Behind a kiosk's serving opening, a robot sets down a paper cup of up to 0.5 kg, with a foot 60 mm across, and the customer lifts it out. The stand for that cup is glued down on a steel deck, and its cup face must lie level with the opening's sill, 43 mm above the deck. A sensor with an M8 × 1 thread, 34 mm long and with its lead at the lower end, looks straight up at the cup; the lead leaves through a 16 mm hole in the deck on the stand's axis. Coffee drips must neither cover the sensor nor run down to its lead, and should leave toward the rear, where the deck drains. A clumsy hand must not push the cup off. Yearly need: 300.

Everything lies about one axis, so the seat is turned from aluminium bar, 86 mm across, and anodised against coffee.

The cup stands on a ring-shaped land between 48 and 78 mm in diameter, which leaves its 60 mm foot 9 mm of room each way. Round the land a rim rises 4 mm: enough to stop a sliding cup, low enough to lift over.

Inside the land is a sump 5 mm deep. The sensor screws down through its floor and ends 0.5 mm below the cup, so it stands 4.5 mm clear of the sump floor. Its bare thread isn't tight, and drips left on the flat floor would creep down it to the lead; so the sensor goes in with thread sealant all round. A 6 mm hole from the rear breaks in at floor level and lets drips out.

From below, a 25 mm bore makes room for the sensor's nut and a socket. It leaves 9 mm of metal under the sump for the thread. The nut is tightened while the sealant is still wet, and before the seat is glued down, since its socket doesn't pass the deck's 16 mm hole. The glue forms a closed ring under the seat, so that drips on the deck can't creep in to that hole. Sealant and glue have no shape in the model below; its comments name them.

The model, in build123d:

```python
"""Hatch seat. Its rim keeps a fumbled cup from sliding off. Drips gather in the sump, and leave by the hole at the rear."""

from build123d import *

BACK = (0, 1, 0)
UP = (0, 0, 1)
CUT = Mode.SUBTRACT
DECK_Z = 900
OPENING_Z = (943, 1111)
SEAT_D = 86
SEAT_RIM = 4
SEAT_BORE, SEAT_ROOF, SUMP_D, SUMP_H, WEEP_D = 25, 14, 44, 5, 6  # for the cup sensor, which stands clear of drips


def at(point, way=UP, x_dir=None):
    return Location(Plane(origin=point, x_dir=x_dir, z_dir=way))


def outline(plane, corners, r=0):
    """A sketch through the corners; a corner's third number is its own radius."""
    with BuildSketch(plane) as face:
        Polygon(*[c[:2] for c in corners], align=None)
        for c in corners:
            if radius := c[2] if len(c) > 2 else r:
                fillet(face.vertices().sort_by_distance((*c[:2], 0))[0], radius)
    return face.sketch


def turned(*profile, mode=Mode.ADD):
    """Revolves the corners (radius, z) about z."""
    revolve(outline(Plane.XZ, profile), Axis.Z, mode=mode)


def drill(places, d, depth, start=0, mode=CUT):
    """A hole at each place, from start to depth under it; a boss if it is added."""
    with Locations(*[p * Pos(0, 0, -start) for p in places]):
        Cylinder(d / 2, depth - start, align=(Align.CENTER, Align.CENTER, Align.MAX), mode=mode)


WEEP_HOLE, WEEP_DEPTH = at((0, SEAT_D / 2, OPENING_Z[0] - DECK_Z - SUMP_H), BACK), (SEAT_D - SUMP_D + WEEP_D) / 2

r, height, sump = SEAT_D / 2, OPENING_Z[0] - DECK_Z, SUMP_D / 2
top = height + SEAT_RIM
with BuildPart() as seat:  # glued to the deck with a closed ring of glue
    turned((0, 0), (r - 0.5, 0), (r, 0.5), (r, top - 1), (r - 1, top), (r - 3, top), (r - 4, height), (sump + 2, height), (sump, height - SUMP_H), (0, height - SUMP_H))
    drill([at((0, 0, height))], SEAT_BORE, height, SEAT_ROOF)
    drill([at((0, 0, height))], 8, height)  # M8 x 1; the sensor goes in with thread sealant all round
    drill([WEEP_HOLE], WEEP_D, WEEP_DEPTH)
    with Locations(WEEP_HOLE * Pos(0, 0, -WEEP_DEPTH)):
        Cone(0, WEEP_D / 2, 0.3 * WEEP_D, align=(Align.CENTER, Align.CENTER, Align.MAX), mode=CUT)

result = seat.part
```
